A wheel's gearmotor drives its axle through a floating disc that slides both ways and so passes torque without side load. We need the half of the coupling on the motor's side. Six wheels, one rover: six pieces.

Measure along the shaft from its collar.
- Shaft: 12 mm, 20 mm long, with a 4 mm key that stands 1.5 mm above it.
- Disc: acetal, 36 mm across and 8 mm thick. It begins at 20.2 mm, and has four 6 mm wide notches, 90° apart, open at the rim and straight down to a 10 mm radius. The axle's face follows at 28.4 mm; its own two dogs take one opposite pair of notches and reach down to 20.9 mm.
- Around it: a 23 mm hole up to 1 mm, then a 38 mm bore.
- In that bore: four motor screw heads, 5.5 mm across on a 30 mm circle, up to 4 mm.

The peak torque is 16 N·m, in either direction.

Two sizes pull apart here: the disc wants a wide grip, and the screw heads leave only 24.5 mm between them. So the piece is a slim hub with a wide flange at its end, turned from 7075-T6 bar.

The hub is 22 mm across and passes the heads with 1.2 mm to spare. The flange is 36 mm across, like the disc, and 4 mm thick.

Two dogs are milled from a ring on the flange. They are 5.95 mm wide for the 6 mm notches, and 7.5 mm high, which leaves 0.9 mm before the axle. They grip between radii of 11 and 18 mm. At 16 N·m each pushes with 16 / 0.029 = 550 N, about 11 MPa on the acetal.

The bore is reamed and a 4 mm keyway broached over the full 20 mm. The key's flank sees 2.4 kN on 20 × 1.5 mm, or 80 MPa, which is why the alloy is a strong one.

The part in build123d (millimetres):

```python
"""Drive dog. Keyed on the gearmotor's shaft, between its collar and the floating disc. Z runs along the shaft, with the collar at z = 75."""

from build123d import *

SLIP = 0.05
LEAD_IN = 0.5
WHEEL_SHAFT = 12
WHEEL_KEYWAY = (4, 7.8)
COUPLING_D = 36
DOG_HUB = 22
DOG_ENDS = (75, 95)
DOG_FLANGE = 4
DOG = (6, 7.5)


def chamfered(points):
    """The outline of a turned piece from (diameter, z); a third number is a chamfer at that corner."""
    spots, outline = [Vector(p[0] / 2, p[1]) for p in points], []
    for k, (point, spot) in enumerate(zip(points, spots)):
        neighbours = (spots[k - 1], spots[(k + 1) % len(spots)])
        outline += [spot + (n - spot).normalized() * point[2] for n in neighbours] if len(point) > 2 else [spot]
    return [(2 * spot.X, spot.Y) for spot in outline]


def half_section(*points):
    return Plane.XZ * Face(Wire.make_polygon([(d / 2, z) for d, z in chamfered(points)]))


def block(x, y, z, mode=Mode.ADD):
    """A box from three (from, to) pairs."""
    add(Solid.make_box(x[1] - x[0], y[1] - y[0], z[1] - z[0], Plane((x[0], y[0], z[0]))), mode=mode)


def mill_dogs(start, angle):
    """Leaves two dogs of a turned ring."""
    with Locations(Rot(0, 0, angle), Rot(0, 0, angle + 180)):
        block((-COUPLING_D, COUPLING_D), ((DOG[0] - SLIP) / 2, COUPLING_D), (start, start + DOG[1]), Mode.SUBTRACT)


(start, face), (key, key_top) = DOG_ENDS, WHEEL_KEYWAY
with BuildPart() as dog:
    revolve(half_section((WHEEL_SHAFT, start, LEAD_IN), (DOG_HUB, start, LEAD_IN), (DOG_HUB, face - DOG_FLANGE), (COUPLING_D, face - DOG_FLANGE, LEAD_IN),
                         (COUPLING_D, face + DOG[1], LEAD_IN), (DOG_HUB, face + DOG[1]), (DOG_HUB, face), (WHEEL_SHAFT, face)), Axis.Z)
    mill_dogs(face, 90)
    block((0, key_top), (-key / 2, key / 2), DOG_ENDS, Mode.SUBTRACT)

result = dog.part
```
